Each of the two 40 mm pistons in a pneumatic slit valve needs an end stop on both faces: four a valve, so 1,600 a year. One design should serve both faces.

The stop sits in the piston's end face, in a round seat 33 mm across and 1 mm deep. At the front a 24 mm rod passes through, and the stop lands on a flat bush face, 37 mm across. At the rear it lands on a flat cap. It must touch while the piston's face is still 1 mm away.

Air at up to 6 bar enters from the side and must reach the piston's middle when it starts from the cap. The hardest push is 754 N, on the front stop when the valve is run outside its chamber. The rear stop lands once a minute. Expect PFPE grease and up to 60 °C.

A flat ring suits both faces, and it can be laser cut from 2 mm polyurethane sheet without a mould. Half the thickness lies in the seat and the other 1 mm stands proud, so rubber lands before metal.

The 25 mm bore clears the rod by 0.5 mm all round, and the 32.6 mm outside leaves 0.2 mm in the seat. Since the ring is loose there, it is glued in.

A closed ring pressed on the cap would keep air out of its middle, 491 mm² of the piston's 1,257 mm², just when the piston has to start. A 6 mm gap in the ring lets the air in, and lets it out again on landing.

About 321 mm² of ring is left to bear the load. The hardest push gives 754 / 321 = 2.3 MPa, which polyurethane can take.

The part in CadQuery (millimetres):

```python
"""Buffer."""

import cadquery as cq

buffer_d = 32.6
buffer_bore = 25
buffer_t = 2
buffer_gap = 6

buffer = (
    cq.Workplane("XY")
    .circle(buffer_d / 2)
    .circle(buffer_bore / 2)
    .extrude(buffer_t)
    .cut(cq.Workplane("XY").box(buffer_d, buffer_gap, buffer_t, centered=(False, True, False)))
)

result = buffer
```
